Job: the flat roof of the truck's body, with its top at 1,600 mm. Measure x back from the front face and y from the middle.

The side skins meet it at y = ±420, the front panel at x = 0, and a plastic hood tucks under its rear edge at x = 574. A scanner post, 80 mm square with 8 mm corners, passes through at x = 88, y = 0. It belongs to the mast and moves about 3 mm forward at this height under load.

Two beacon lamps, 96 mm across, stand at x = 105, y = ±365. Each has two M5 threads underneath, 60 apart along x, and a 5 mm cable.

Control units on a shelf 310 mm below fill x = 190 to 515 and y = ±370. Each must lift straight out. A removable cover, 396 × 800 mm and centred at x = 358, closes the way to them and carries a small fan. It is held by six M6 screws at x = 200, 358 and 516, y = ±389.

Indoor use, 40 a year.

Access decides this plate. Its main opening is 352 × 756 mm, from x = 182 to 534, so every control unit comes straight up with about 8 mm or more to spare. The cover then laps the edge by 22 mm all round.

The deck is 3 mm DC01, laser cut and left flat, because the slopes belong to the side skins and every feature is a through cut. The cover's screws need more thread than 3 mm gives, so six 8.7 mm holes take clinch nuts.

The post's hole is 90 mm square with 13 mm corners. That leaves 5 mm all round, more than the post moves, so the mast can't load the roof. Each lamp has two 5.5 mm screw holes and a 14 mm hole for its cable. The lamps stand ahead of the cover, with 7 mm between them, so it comes off without touching them.

The model, in CadQuery:

```python
"""Deck. z = 0 is its underside, 1,597 mm above the floor."""

import math
import cadquery as cq

SIDES = (-1, 1)  # near, far
CLEAR = {3: 3.4, 4: 4.5, 5: 5.5, 6: 6.6, 8: 9, 10: 11, 12: 13.5, 16: 17.5}
CLINCH_HOLE = 8.7
HEIGHT = 1600
SKIN = 3
DECK_HALF = 420
LAMP_X = 105
LAMP_Y = 365
LAMP_PITCH = 60
LAMP_LEAD = 14
HATCH, HATCH_X, HATCH_LAP, HATCH_PITCH = (396, 800), 358, 22, 158
HOOD_X, HOOD_Z, HOOD_SLANT = 830, 1295, 50  # the side skins' edge under the hood runs level forward to this point, then slants up at 50 degrees to the deck's rear edge
DECK_END = HOOD_X - (HEIGHT - HOOD_Z) / math.tan(math.radians(HOOD_SLANT))
POST = (80, 80, 5, 8)
POST_X = 88
POST_GAP = 5  # round the post in the deck, where it moves with the mast


def opening(x, length, width, r):
    return cq.Workplane("XY").center(x, 0).rect(length, width).extrude(SKIN).edges("|Z").fillet(r)


def lamp_screws():
    return [(LAMP_X + i * LAMP_PITCH / 2, s * LAMP_Y) for s in SIDES for i in SIDES]


def hatch_screws():
    return [(HATCH_X + i * HATCH_PITCH, s * (HATCH[1] - HATCH_LAP) / 2) for s in SIDES for i in (-1, 0, 1)]


deck = (
    cq.Workplane("XY")
    .moveTo(DECK_END / 2, 0)
    .rect(DECK_END, 2 * DECK_HALF)
    .pushPoints(lamp_screws())
    .circle(CLEAR[5] / 2)
    .pushPoints([(LAMP_X, s * LAMP_Y) for s in SIDES])
    .circle(LAMP_LEAD / 2)
    .pushPoints(hatch_screws())
    .circle(CLINCH_HOLE / 2)
    .extrude(SKIN)
    .cut(opening(POST_X, POST[0] + 2 * POST_GAP, POST[1] + 2 * POST_GAP, POST[3] + POST_GAP))
    .cut(opening(HATCH_X, HATCH[0] - 2 * HATCH_LAP, HATCH[1] - 2 * HATCH_LAP, 10))
)

result = deck
```
